A truck crane lifts our generator by four points on its frame, two on each side rail. Design the lifting point. The sling's hook enters from outside and pulls upward; a spreader keeps the slings off the roof.

Take heights from the rail's underside and distances outward from its web. The rail is a channel 153 mm high. Its 5 mm foot reaches out 52 mm. Its top reaches out 60 mm and ends in a lip that hangs down to height 127. The roof's edge is 78 mm out, so stay inside that. Along the rail, a hole plug begins 71 mm from the lifting point's middle.

The set weighs 1,588 kg dry. Each point takes a quarter, doubled for jerk: 1,588 × 9.81 / 4 × 2 = 7,800 N. It stays on the set outdoors for life. Yearly need: 4,800.

The hook pulls 62.5 mm outside the rail's web. That makes 7,800 × 62.5 = 488 N·m, which the rail's thin lip should not carry alone. So the plate has two cheeks that reach back to the web.

It is laser-cut and folded from 5 mm S235, welded to web and lip, and painted with the frame. The face is 112 mm wide and 139 mm high; the cheeks are 65 mm deep. They are 116 mm high and end under the lip. Above that the face narrows to 92 mm and laps the lip by 23 mm for its weld. At the web the cheeks see 488,000 / (2 × 5 × 116² / 6) = 22 MPa.

The hook's slot is 34 mm wide and 44 mm high, with 12 mm corners. A 9 mm hole lies above it, with 27.5 mm of plate between. As a beam across the slot, that strip sees (7,800 × 34 / 8) / (5 × 27.5² / 6) = 53 MPa.

CAD program (build123d, mm):

```python
"""Lifting plate. x runs along the rail; y is up from the plate's lower edge, 11 mm above the rail's underside;
z is outward from the face's outer side, 65 mm out from the rail's web."""

import math
from build123d import *

NEAR, FAR = -1, 1
SIDES = (NEAR, FAR)
Z = Vector(0, 0, 1)
CUT = Mode.SUBTRACT
WIDTH = 940
HALF = WIDTH / 2
TANK_H = 635
PLATE = 5  # thickness of this plate and of the rail
WEB_IN = 405  # the set's centre line to the inside of the rail's web
WEB_OUT = WEB_IN + PLATE
FRAME_H, RAIL_LIP = 153, 26
DECK = TANK_H + FRAME_H
LIFT_W = 112
LIFT_Z = 646
LIFT_H = 139
LIFT_SLOT, LIFT_SLOT_Z, LIFT_HOLE_Z = (44, 34), 42, 96
CORNER_GAP = 0.2  # between two flanges of one piece


def rect(x0, x1, y0, y1):
    """An outline whose edges 0 to 3 are bottom, right, top and left."""
    return [(x0, y0), (x1, y0), (x1, y1), (x0, y1)]


def profile(corners):
    """A face from corners (x, y), or (x, y, radius) where one is rounded."""
    points, runs = [Vector(c[0], c[1]) for c in corners], []
    for k, (p, c) in enumerate(zip(points, corners)):
        if len(c) < 3:
            runs.append([p])
            continue
        a, b = (points[k - 1] - p).normalized(), (points[(k + 1) % len(points)] - p).normalized()
        half = math.radians(a.get_angle(b)) / 2
        runs.append([p + a * (c[2] / math.tan(half)), p + (a + b).normalized() * (c[2] / math.sin(half) - c[2]), p + b * (c[2] / math.tan(half))])
    edges = []
    for run, after in zip(runs, runs[1:] + runs[:1]):
        if len(run) > 1:
            edges.append(Edge.make_three_point_arc(*run))
        if (after[0] - run[-1]).length > 1e-6:
            edges.append(Edge.make_line(run[-1], after[0]))
    return Face(Wire(edges))


def pad(plane, corners, depth, mode=Mode.ADD):
    extrude(plane * profile(corners), depth, dir=plane.z_dir, mode=mode)


def block(xs, ys, zs, r=0, mode=Mode.ADD):
    """A box between limits, all its edges rounded by r."""
    box = Solid.make_box(*(abs(b - a) for a, b in (xs, ys, zs)), Plane((min(xs), min(ys), min(zs))))
    add(box.fillet(r, box.edges()) if r else box, mode=mode)


def folded(line, t, radius=None):
    """The section of sheet that lies to the left of line, bent to an inner radius of one thickness unless another is given."""
    points, r = [Vector(p) for p in line], radius or t
    ways = [(b - a).normalized() for a, b in zip(points, points[1:])]
    face, back = [], []
    for p, a, b in zip(points, ways[:1] + ways, ways + ways[-1:]):
        q, turn = p + Z.cross(a + b) * (t / (1 + a.dot(b))), a.cross(b).Z
        radii = ((), ()) if abs(turn) < 1e-9 else ((r + t,), (r,)) if turn > 0 else ((r,), (r + t,))
        face.append((p.X, p.Y, *radii[0]))
        back.append((q.X, q.Y, *radii[1]))
    return face + back[::-1]


def sheet(outline, t, folds, closed=False):
    """Sheet with its outer face on z = 0 and flanges toward -z. folds gives, for an edge of the outline, the corners of its flange as (outward, down).
    Where two flanges meet, the corner is relieved; closed: those of a single leg run on until they all but touch."""
    points = [Vector(p) for p in outline]
    count = len(points)
    ways = [(b - a).normalized() for a, b in zip(points, points[1:] + points[:1])]
    setback = [2 * t * math.tan(math.atan2(folds[k][0][1], folds[k][0][0]) / 2) if k in folds else 0 for k in range(count)]
    flat = [p + (ways[k] * setback[k - 1] - ways[k - 1] * setback[k]) / ways[k - 1].cross(ways[k]).Z for k, p in enumerate(points)]
    corners = [[p - ways[k - 1] * (t / 2), p + ways[k] * (t / 2)] if setback[k] and setback[k - 1] else [p] for k, p in enumerate(flat)]
    pad(Plane.XY.offset(-t), [(p.X, p.Y) for corner in corners for p in corner], t)
    for k, legs in folds.items():
        out, start, following = ways[k].cross(Z), corners[k][-1], (k + 1) % count
        root, length = start + out * setback[k], (corners[following][0] - start).length
        pad(Plane(root, out, ways[k]), folded([(-setback[k] - t, 0), (0, 0), *legs], t), length)
        if closed and len(legs) == 1:
            a, b = ((t / 2 + t * math.tan(math.radians(ways[j - 1].get_angle(ways[j])) / 2) - CORNER_GAP) * (len(corners[j]) > 1) for j in (k, following))
            pad(Plane(root - ways[k] * a, out, ways[k]), rect(-t, 0, 2 * t, legs[0][1]), a + length + b)


def lips(depth, *edges):
    return {k: [(0, depth)] for k in edges}


depth = HALF + PLATE - WEB_OUT
with BuildPart() as part:
    sheet(rect(-LIFT_W / 2, LIFT_W / 2, 0, LIFT_H), PLATE, lips(depth, 1, 3))
    for s in SIDES:  # the cheeks stop under the rail's lip
        block((s * (LIFT_W / 2 - 2 * PLATE), s * LIFT_W / 2), (DECK - RAIL_LIP - LIFT_Z, LIFT_H), (-depth, 0), mode=CUT)
    with BuildSketch():
        with Locations((0, LIFT_SLOT_Z)):
            RectangleRounded(LIFT_SLOT[1], LIFT_SLOT[0], 12)
        with Locations((0, LIFT_HOLE_Z)):
            Circle(4.5)
    extrude(amount=-PLATE, mode=CUT)

result = part.part
```
